- Joins the turning bell of a drone motor to its bearings, and centres the propeller hub on top.
- Datum: z = 0 on the bell's top face, z up.
- The bell has a 12 mm bore from z = 0 to −10 and must never come loose upwards.
- Two bearings with 12 mm bores lie at z = −10 to −18 and −38 to −46, with a loose spacer between.
- An M5 × 10 screw with a 1.2 mm washer, from below, must clamp the inner rings and spacer against the bell.
- The propeller hub has a 14 mm bore, 8 mm deep, and sits on the bell.
- Lift 210 N upwards. The drive torque passes from bell to hub directly, not through the shaft.
- Rain and spray reach it. 1,200 needed yearly.

With no torque to carry, the shaft needs no key or flat, and free-cutting 303 stainless is strong enough: 210 N on the M5 screw's 14 mm² is 15 MPa. It is turned from bar, tapped and parted off, then faced at the head and passivated.

The head does two jobs. At 13.95 mm it centres the propeller hub, standing 4 mm into its bore. Its shoulder also lies over the bell's 12 mm bore, so lift pulls on solid metal and doesn't rely on the press fit.

Below it the shaft is 12.03 mm for the press in the bell, then 11.98 mm from z = −9.5, so that the bearings slide on by hand.

It ends at z = −45.7, 0.3 mm short of the lower bearing's face. The washer therefore bears on the inner ring and not on the shaft. The thread is 12 mm deep, more than the screw reaches.

The model, in CadQuery:

```python
"""Motor shaft. Here z = 0 lies 91 mm below the bell's top face, which is the brief's datum; z is up in both."""

import cadquery as cq

MOUNT_TOP = 48
BASE_PILOT_L = 3
BEARING_W = 8
SPACER_L = 20
LOW_BEARING_Z = MOUNT_TOP - BASE_PILOT_L
TOP_BEARING_Z = LOW_BEARING_Z + BEARING_W + SPACER_L
POST_TOP = TOP_BEARING_Z + BEARING_W
BELL_TOP = 91
SEAT_PILOT = 14
SEAT_PILOT_H = 4
SHAFT_PRESS, SHAFT_SLIP, SHAFT_END, SHAFT_TAP = 12.03, 11.98, LOW_BEARING_Z + 0.3, 12


top, press = BELL_TOP + SEAT_PILOT_H, POST_TOP + 1
pilot = (SEAT_PILOT - 0.05) / 2
shaft = (
    cq.Workplane("XZ")
    .polyline([
        (0, top),
        (pilot - 0.5, top),
        (pilot, top - 0.5),
        (pilot, BELL_TOP),
        (SHAFT_PRESS / 2, BELL_TOP),
        (SHAFT_PRESS / 2, press),
        (SHAFT_SLIP / 2, press - 0.5),
        (SHAFT_SLIP / 2, SHAFT_END + 0.5),
        (SHAFT_SLIP / 2 - 0.5, SHAFT_END),
        (5 / 2, SHAFT_END),
        (5 / 2, SHAFT_END + SHAFT_TAP),
        (4.2 / 2, SHAFT_END + SHAFT_TAP),
        (4.2 / 2, SHAFT_END + SHAFT_TAP + 3),
        (0, SHAFT_END + SHAFT_TAP + 4.3),
    ])
    .close()
    .revolve(360, (0, 0, 0), (0, 1, 0))
)

result = shaft
```
